Behind the roller of a robot vacuum, a rubber lip wipes the floor. Its flange lies on a frame and must be clamped evenly along its length.

Datum: the frame's upper face, on the line of its screws; x forward, z up.
- Flange: 132 long, 1.2 thick, from x −2.7 to +5.5, with 3.8 holes at the screws. It is to be squeezed to 1.0, no more.
- Four 2.2 mm tapping screws come from below at y ±22 and ±62 and reach z = 5.2.
- Two sprung latches of the frame, 13 wide at y ±42, rise past the flange. Their front faces are at x = 2.8.
- The roller's bristles sweep a radius of 22 about x = 26.5, z = 9.8.
- A wall stands at x = −3.0.
- Worst load: the lip catches an edge while the robot pushes with 24 N.
- 60,000 a year.

Screws alone would dimple the rubber, so a bar spreads their force. It is an ABS moulding, 132 long, 8 wide and 1.8 thick, and its front edge backs the flange close to the blade while clearing the bristles by 0.3.

The squeeze must not depend on how hard someone turns a screw. At each screw a 3.8 spigot, 1.0 long, passes through the flange and lands on the frame. The rubber then stays 1.0 thick at the screws, and the spigots also key the lip to the bar.

Between the screws no such bar can squeeze a loose flange evenly. Rubber with a modulus of about 3.5 MPa pushes back with 3.5 × 0.2 / 1.2 × 8 = 4.7 N/mm. That would bow the ABS by 4.7 × 44⁴ / (384 × 2300 × 3.9) = 5 mm over the middle span, and 0.2 is enough to lose the squeeze, so a 1.2 flange would lie almost loose there. A stiffer bar is no cure: the frame below is ABS too, with a second moment of about 63 mm⁴, and would itself bow by 5 × 3.9 / 63 = 0.3 mm. So the lip is moulded onto the bar's underside, and the bond holds it evenly without any squeeze. The lip's designer is asked for a TPE that bonds to ABS and for a flange 1.0 thick instead of 1.2, which just fills the room that the spigots keep. The brief asks for a squeeze from 1.2 to 1.0, so the lead engineer has to agree to this flange. A worn lip is replaced together with its bar.

A 1.8 plate is too thin for threads. Bosses of 4.6 rise 4 above it, with 1.7 pilot holes 5.9 deep that take the whole screw. Without the bond, the four spigots would share the pull of a lip that catches along its whole length, 24 / 4 = 6 N each. If it caught on a corner, the nearest one would take nearly all 24 N, with only 2.7 − 1.9 = 0.8 of rubber behind its hole. The bond relieves it. It is smallest at a latch, where 14.2 of the bar's length is only 2.3 wide: over 20 of the length it carries 24 / (14.2 × 2.3 + 5.8 × 8) = 0.3 MPa there, and a TPE made to bond to ABS holds over 1 MPa.

Two notches, 14.2 wide, let the latches through with 0.6 at each side. A strip of 2.3 runs on in front of them, so it stays one piece.

CAD program (build123d, mm):

```python
"""Lip bar; the lip, a piece of its own, is moulded onto its underside. The origin is the robot's, on the floor under the middle of its body; the brief's datum lies at x = -68.5, z = 11.2."""

from build123d import *

WALL = 2
DRAFT, RIB_DRAFT = 1, 0.6
TINY, SMALL, MEDIUM, LARGE = 2, 2.2, 2.6, 2.9
PILOT = {TINY: 1.6, SMALL: 1.7, MEDIUM: 2.0, LARGE: 2.3}
BOSS = {SMALL: 4.6, MEDIUM: 5.4, LARGE: 6}
UNDER = 12
FLOOR = UNDER + WALL
TUNNEL_Y = 67
OPENING = (-62.6, -22.5, -69, 69)
FRAME_BAR_Z = 11.2
LIP_SCREWS, LIP_SPIGOT = [(-68.5, y) for y in (-62, -22, 22, 62)], 3.8
LATCH_Y = 42
LATCH_W = 13


def both(outline, about=Plane.XZ):
    """An outline on the left side, and its twin on the right."""
    return Sketch([*outline.faces(), *outline.mirror(about).faces()])


def discs(d, *centres):
    with BuildSketch() as s:
        with Locations(*(centres or [(0, 0)])):
            Circle(d / 2)
    return s.sketch


def poly(*corners, r=0):
    with BuildSketch() as s:
        Polygon(*corners, align=None)
        if r:
            fillet(s.vertices(), r)
    return s.sketch


def rect(x0, x1, y0, y1, r=0):
    return poly((x0, y0), (x1, y0), (x1, y1), (x0, y1), r=r)


def tiles(length, width, *centres, r=0):
    return Sketch([rect(x - length / 2, x + length / 2, y - width / 2, y + width / 2, r).face() for x, y in centres or [(0, 0)]])


CUT = Mode.SUBTRACT


def prisms(outline, z0, z1, draft=DRAFT, plane=Plane.XY):
    """Extrusions of an outline that lies at z0; they narrow by the draft toward z1."""
    neutral, solids = Plane((0, 0, z0), z_dir=(0, 0, z1 - z0)), []
    for face in outline.faces():
        solid = Solid.extrude(Pos(Z=z0) * face, (0, 0, z1 - z0))
        if draft:
            solid = solid.draft([f for f in solid.faces() if abs(f.normal_at().Z) < 0.5], neutral, draft)
        solids.append(plane * solid)
    return solids


def pad(outline, z0, z1, draft=DRAFT, plane=Plane.XY, mode=Mode.ADD):
    add(prisms(outline, z0, z1, draft, plane), mode=mode)


def pocket(outline, z0, z1, draft=RIB_DRAFT, plane=Plane.XY):
    pad(outline, z0, z1, draft, plane, CUT)


def pilots(screw, centres, mouth, floor, stiff=False):
    """Cored holes for tapping screws; a stiff, glass-filled plastic takes wider ones."""
    pocket(discs(PILOT[screw] + 0.25 * stiff, *centres), mouth, floor)


def bosses(screw, centres, z0, z1):
    """Screw bosses that stand on z0; they have their size at the free end."""
    pad(discs(BOSS[screw], *centres), z1, z0, -RIB_DRAFT)


def lip_outline(front):
    return rect(-71.2, front, -TUNNEL_Y + 1, TUNNEL_Y - 1) - both(tiles(13, LATCH_W + 1.2, (-72, LATCH_Y)))


with BuildPart() as p:
    pad(lip_outline(OPENING[0] - 0.6), FRAME_BAR_Z + 1, FLOOR, 0)
    bosses(SMALL, LIP_SCREWS, FLOOR - 1, FLOOR + 4)
    pad(discs(LIP_SPIGOT, *LIP_SCREWS), FRAME_BAR_Z + 1, FRAME_BAR_Z)
    pilots(SMALL, LIP_SCREWS, FRAME_BAR_Z, FLOOR + 3.1)

result = p.part
```
